- We need 80 a year of the stub that joins a drone's front arm to its frame.
- Datum: the frame collar's mouth, x outward along the arm, z up.
- Frame collar: an eight-sided socket, 96.4 mm wide and 108.4 high, corners cut by 26, from x = −130 to 0. Two M5 screws enter from the top at x = −65 and −105.
- Hinge half: the same socket section, from x = 183 to its floor at x = 263. M5 screws enter from top and bottom at x = 197 and 235.
- Both sockets are bonded, with 0.2 mm of glue a side.
- Load: up to 1,310 N of net lift at x = 1,047, either steady or in gusts.
- Four 9 mm power cores and two 6 mm signal leads run through it, arranged in an upright row 48 mm high at the hinge.
- Outdoors, in rain.

Both sockets have the same section, so the stub can be one straight profile: 96 × 108 mm outside and 393 mm long. It is extruded in 6061-T6, sawn, tapped in a jig and anodised. The hollow inside takes the cables.

Sockets milled beforehand to 96.4 × 108.4 mm would leave 0.4 mm in all across the width and the height, but an ordinary extrusion of this size can come out about 1 mm too large, so up to 0.6 mm of room would be missing. The profile is therefore extruded and measured first, and the designers of the frame collar and the hinge half are asked to mill both sockets afterwards, to clear the largest piece of that lot by 0.2 mm a side. That makes the sockets 97.4 × 109.4 mm at most and takes up to 0.5 mm off their walls. A year's 80 stubs need only about 32 m of profile, so one lot serves them all.

The wall is 2 mm. Bending is greatest at the collar's mouth: 1,310 N × 1.047 m = 1,370 N m. The section modulus is about 23,000 mm³, so the stress is about 60 MPa, far below the alloy's yield.

Two millimetres would hold only two and a half turns of an M5 thread. A bead 14 mm wide therefore runs inside the top and the bottom and makes the metal 5 mm thick there, enough for six turns. Because it belongs to the extrusion, it costs no machining, and the screws can stand anywhere along it. Between the beads 98 mm of height stays free for the cables.

The model, in build123d:

```python
"""Front root."""

import math
from build123d import *

FRONT_HINGE = 275
COLLAR_L = 130
ROOT_W, ROOT_H, ROOT_BEVEL, ROOT_R = 96, 108, 26, 10  # as extruded; both sockets are milled to the measured profile
ROOT_WALL, ROOT_CAP, ROOT_BEAD_W = 2, 5, 14  # a bead inside the top and the bottom takes the screws
ROOT_SCREWS_X, KNUCKLE_SCREWS_X = (-65, -105), (-78, -40)
KNUCKLE_FLOOR = 12
DOWN = (Align.CENTER, Align.CENTER, Align.MAX)


def facing(at, normal):
    """A place on a face: its z points out of the metal."""
    return Plane(at, z_dir=normal).location


def drill(places, diameter, depth):
    with Locations(*places):
        Cylinder(diameter / 2, depth, align=DOWN, mode=Mode.SUBTRACT)


def octagon(w, h, bevel, r, grow=0):
    w, h, bevel = w / 2 + grow, h / 2 + grow, bevel + grow * (2 - math.sqrt(2))
    with BuildSketch() as s:
        Polygon((w, bevel - h), (w, h - bevel), (w - bevel, h), (bevel - w, h), (-w, h - bevel), (-w, bevel - h), (bevel - w, -h), (w - bevel, -h), align=None)
        fillet(s.vertices(), r + grow)
    return s.sketch


def root_section(grow=0):
    return octagon(ROOT_W, ROOT_H, ROOT_BEVEL, ROOT_R, grow)


def root_bore():
    with BuildSketch() as s:
        add(root_section(-ROOT_WALL))
        with Locations((0, ROOT_H / 2), (0, -ROOT_H / 2)):
            RectangleRounded(ROOT_BEAD_W, 2 * ROOT_CAP, 1.5, mode=Mode.SUBTRACT)
        fillet([v for v in s.vertices() if abs(abs(v.X) - ROOT_BEAD_W / 2) < 0.01 and abs(abs(v.Y) + ROOT_WALL - ROOT_H / 2) < 0.01], 1)
    return s.sketch


def root_taps(hinge):
    return [facing((x, 0, ROOT_H / 2), (0, 0, 1)) for x in ROOT_SCREWS_X] + [facing((hinge + x, 0, k * ROOT_H / 2), (0, 0, k)) for x in KNUCKLE_SCREWS_X for k in (1, -1)]


hinge = FRONT_HINGE

with BuildPart() as p:
    with BuildSketch(Plane.YZ.offset(-COLLAR_L)):
        add(root_section())
        add(root_bore(), mode=Mode.SUBTRACT)
    extrude(amount=COLLAR_L + hinge - KNUCKLE_FLOOR)
    drill(root_taps(hinge), 5, ROOT_CAP + 1)

result = p.part
```
